The lid covers an air cylinder and carries a position indicator. Its top side breathes freely and the piston never touches it. Heights are from the cylinder's top face; angles are from +X.

- Cylinder: 105 mm bore, 115 mm outside, with four 8 mm radius lobes on a 120 mm circle at 45 degrees and every 90. M8 threads at 135 and 315 degrees; flush screw heads in the other two.
- At full lift the piston stops at -2.5 mm. Its nut, 20.8 mm across corners, reaches 4.3 mm on the axis, and a thin pin goes on upward.
- Indicator housing: 47 mm square, seated at 17 mm, with M3 screws at x and y ±19 mm reaching 7 mm down.
- A circuit board, 19 mm wide, hangs from it down to 5.5 mm, between y 10 and 11.6. Switches reach forward to y 5.2; wires need 2 mm behind.
- The switches must be centred on the pin.
- Indoor air, 80 °C; 1,500 a year.

With no pressure or stop load, the lid is shaped by what passes through it. The indicator's seat at 17 mm sets the thickness. That suits milling from 6061 plate, with the outline following the cylinder and its lobes.

A spigot 104.9 mm across and 1.5 mm high fits the bore with 0.1 mm of play, so the switches above line up with the pin. It ends 1 mm short of the raised piston. A 24 mm hole lets the nut and pin through and lets the cylinder breathe.

The board hangs in a pocket 28 mm wide, from y 3.6 to 13.6, which leaves room for the switches in front and the wires behind. It is 12.5 mm deep, so its floor lies 1 mm below the board. Its corners have a 3.5 mm radius for the cutter.

The two M8 heads are sunk 8.5 mm, just below the top face. Four M3 threads, 8 mm deep, hold the indicator.

The part in CadQuery (millimetres):

```python
"""Lid."""

from math import cos, hypot, radians, sin, tan
import cadquery as cq

EDGE = 0.5  # chamfer on machined edges
TAP_DRILL = {3: 2.5, 5: 4.2, 6: 5, 8: 6.8}
CYLINDER_D = 105
LID_SPIGOT_H = 1.5
SPIGOT_D = CYLINDER_D - 0.1
HEAD_BORE = 14
HEAD_DEPTH = 8.5
BARREL_D = 115
LID_T = 17
LOBE_PCD, LOBE_R, LOBE_BLEND = 120, 8, 4.5
SMALL_SCREW, SMALL_THREAD, SMALL_DRILL = 3, 8, 10
LID_HOLE, LID_CLEAR = 24, 8.4
POCKET_W, POCKET_L, POCKET_DEPTH, POCKET_ROUND = 28, 10, 12.5, 3.5  # room for the board
BASE_W = 47
BASE_ROUND = 4.5
BASE_PITCH = BASE_W - 2 * BASE_ROUND
BOARD_T = 1.6
BOARD_Y = 10


def on_circle(pcd, count=4, start=45):
    return [(pcd / 2 * cos(radians(start + 360 * k / count)), pcd / 2 * sin(radians(start + 360 * k / count))) for k in range(count)]


LOBES = on_circle(LOBE_PCD)
LID_HOLES = LOBES[1::2]
BASE_HOLES = [(x * BASE_PITCH / 2, y * BASE_PITCH / 2) for x, y in ((1, 1), (-1, 1), (-1, -1), (1, -1))]


def tapped_hole(size, thread, drilled):
    """A blind tapped hole down from z = 0, ending in the drill's point."""
    core = TAP_DRILL[size]
    return (
        cq.Workplane("XZ")
        .polyline([
            (0, 0),
            (size / 2, 0),
            (size / 2, -thread),
            (core / 2, -thread),
            (core / 2, -drilled),
            (0, -drilled - core / 2 / tan(radians(70))),
        ])
        .close()
        .revolve(360, (0, 0, 0), (0, 1, 0))
    )


def lobed_body(height):
    """The cylinder's round outline, filled, with its four lobes blended in."""
    lobes = cq.Workplane("XY").pushPoints(LOBES).circle(LOBE_R).extrude(height)
    return (
        cq.Workplane("XY")
        .circle(BARREL_D / 2)
        .extrude(height)
        .union(lobes)
        .edges("|Z")
        .filter(lambda e: abs(hypot(e.Center().x, e.Center().y) - BARREL_D / 2) < 0.01 and abs(e.Center().y) > 1)
        .fillet(LOBE_BLEND)
    )


def board_pocket():
    return (
        cq.Workplane("XY", origin=(0, BOARD_Y + BOARD_T + 2 - POCKET_L / 2, LID_T - POCKET_DEPTH))
        .rect(POCKET_W, POCKET_L)
        .extrude(POCKET_DEPTH)
        .edges("|Z")
        .fillet(POCKET_ROUND)
    )


spigot = cq.Workplane("XY").circle(SPIGOT_D / 2).extrude(-LID_SPIGOT_H)  # centres the switches on the pin

lid = (
    lobed_body(LID_T)
    .union(spigot)
    .faces(">Z or <Z")
    .edges()
    .chamfer(EDGE)
    .faces(">Z")
    .workplane(origin=(0, 0, LID_T))
    .hole(LID_HOLE)
    .pushPoints(LID_HOLES)
    .cboreHole(LID_CLEAR, HEAD_BORE, HEAD_DEPTH)
    .cut(board_pocket())
)

screw_hole = tapped_hole(SMALL_SCREW, SMALL_THREAD, SMALL_DRILL)
for x, y in BASE_HOLES:
    lid = lid.cut(screw_hole.translate((x, y, LID_T)))

result = lid
```
